Please design the inboard cover of a hub-motor wheel. It turns with the hub and carries one of the wheel's two bearings on a standing 17 mm axle.

Measure from the hub's open face, positive away from the motor. The hub is 134 outside and 118 in the bore, with six M4 threads on a 126 circle. The tyre, 165 outside, surrounds the hub and ends at 0 too. The bearing, 17 × 35 × 10, lies from 0 to 10. A lip seal 17 × 30 × 5 goes beyond it. A magnetic ring, 50 × 62 × 1.5, faces the motor with its surface at −1; its reader stands 0.75 mm away, so it must run true.

A fixed guard begins at 11, with an opening of 26 radius round the axis, and the carrier's face is at 22. The bearing takes up to 320 N radially and 90 N along the axle. Wet floors and grit are normal. Quantity: 2,000 a year.

Bearing, seal and encoder all need to be true to the hub's bore, so their seats are turned on a casting. A356 poured in a metal mould gives the dished shape with little to cut away.

The disc is 140 mm across, which laps the tyre by 3 mm all round, and 4 mm thick at the rim. It thickens toward the middle, where the bearing's load enters. A 44 mm boss leaves 4.5 mm round the bearing and passes the guard's opening. It ends at 19 mm, 3 mm short of the carrier.

A 3 mm high pilot, 117.96 mm across, centres the cover in the hub; six 4.5 mm holes only clamp it. The bearing seat is 0.015 mm under 35, because the outer ring turns under a standing load and must be tight. Behind it come the 30 mm seal seat and a 20 mm hole for the axle. The magnetic ring lies in a recess 0.5 mm deep, which puts its face at −1. Edges of rim and boss are broken by 0.5 mm.

A sharp mouth on the seal seat can shave the seal as it is pressed in, so the mouth has a lead-in 1 mm long at 20°, which opens it to 30.7 mm. The 6 mm deep seat has room for it beside the 5 mm seal, and the bearing keeps a shoulder 2.1 mm wide.

Water can reach the joint with the hub through the screw holes, so the whole of the hub's face gets a thin film of anaerobic flange sealant before the cover is screwed on. This kind lets the metal faces meet, so the magnetic ring still runs true.

The part in build123d (millimetres):

```python
"""Side cover. The hub's open face is z = -20 and +z points toward the motor, so a place p in the brief is z = -20 - p."""

import math
from build123d import *

EDGE_BREAK = 0.5
M4_CLEAR = 4.5
HUB_BORE = 118
HUB_FACE = -20
HUB_PCD = 126
ENCODER, ENCODER_SINK = (50, 62, 1.5), 0.5  # the ring lies in a turned recess, 0.75 from its reader


def ring_of(count, pcd, start=0):
    return [(pcd / 2 * math.cos(a), pcd / 2 * math.sin(a)) for a in (math.radians(start + 360 * k / count) for k in range(count))]


ADD = Mode.ADD
CUT = Mode.SUBTRACT
STANDING = (Align.CENTER, Align.CENTER, Align.MIN)


def disc(d, z0, z1, mode=ADD):
    with Locations((0, 0, z0)):
        Cylinder(d / 2, z1 - z0, align=STANDING, mode=mode)


def section(*points):
    """A half section of (radius, z) points, to revolve about z; a third number rounds that corner."""
    with BuildSketch(Plane.XZ) as sketch:
        Polygon(*[point[:2] for point in points], align=None)
        for r, z, radius in (point for point in points if len(point) == 3):
            fillet(sketch.vertices().sort_by_distance((r, z, 0))[0], radius)
    return sketch.sketch


def edges_at(shape, *heights):
    """The level edges at these heights."""
    return [edge for edge in shape.edges() if any(all(abs((edge @ t).Z - z) < 0.001 for t in (0, 0.3, 1)) for z in heights)]


def circles(shape, d, z):
    return [edge for edge in edges_at(shape, z) if edge.geom_type == GeomType.CIRCLE and abs(2 * edge.radius - d) < 0.01]


COVER_BEARING = (17, 35, 10)
SEAL_SEAT = (17, 30, 6)
SEAL_LEAD, SEAL_LEAD_ANGLE = 1, 20  # the lead-in at the seat's mouth, beside the 5 mm seal
SEAT_N7 = 0.015
COVER_SCREWS = ring_of(6, HUB_PCD)
COVER_D, COVER_T, COVER_END, COVER_BOSS, COVER_NECK, COVER_PILOT = 140, 4, -39, 44, 20, 3
ENCODER_SEAT = ENCODER[1] + 0.1
COVER_OUTSIDE = [(COVER_BOSS / 2, -29), (55, HUB_FACE - COVER_T), (COVER_D / 2, HUB_FACE - COVER_T)]

pilot, seat, seal = HUB_BORE / 2 - 0.02, (COVER_BEARING[1] - SEAT_N7) / 2, SEAL_SEAT[1] / 2
floor, top, sunk = HUB_FACE - COVER_BEARING[2], HUB_FACE + COVER_PILOT, HUB_FACE - ENCODER_SINK
mouth = seal + SEAL_LEAD * math.tan(math.radians(SEAL_LEAD_ANGLE))
with BuildPart() as cover:
    revolve(section((COVER_NECK / 2, COVER_END), (COVER_BOSS / 2, COVER_END), *COVER_OUTSIDE, (COVER_D / 2, HUB_FACE), (pilot, HUB_FACE), (pilot, top - 0.5), (pilot - 0.5, top), (pilot - 3.7, top), (pilot - 4, HUB_FACE, 1.5),
                    (ENCODER_SEAT / 2, HUB_FACE), (ENCODER_SEAT / 2, sunk), (seat + 0.5, sunk), (seat, sunk - 0.5), (seat, floor), (mouth, floor), (seal, floor - SEAL_LEAD), (seal, floor - SEAL_SEAT[2]),
                    (COVER_NECK / 2, floor - SEAL_SEAT[2])), Axis.Z)
    chamfer(circles(cover, COVER_D, HUB_FACE) + circles(cover, COVER_D, HUB_FACE - COVER_T) + circles(cover, COVER_BOSS, COVER_END), EDGE_BREAK)
    with Locations(*COVER_SCREWS):  # flange sealant on the hub's face stops the water that passes these holes
        disc(M4_CLEAR, HUB_FACE - COVER_T, HUB_FACE, CUT)

result = cover.part
```
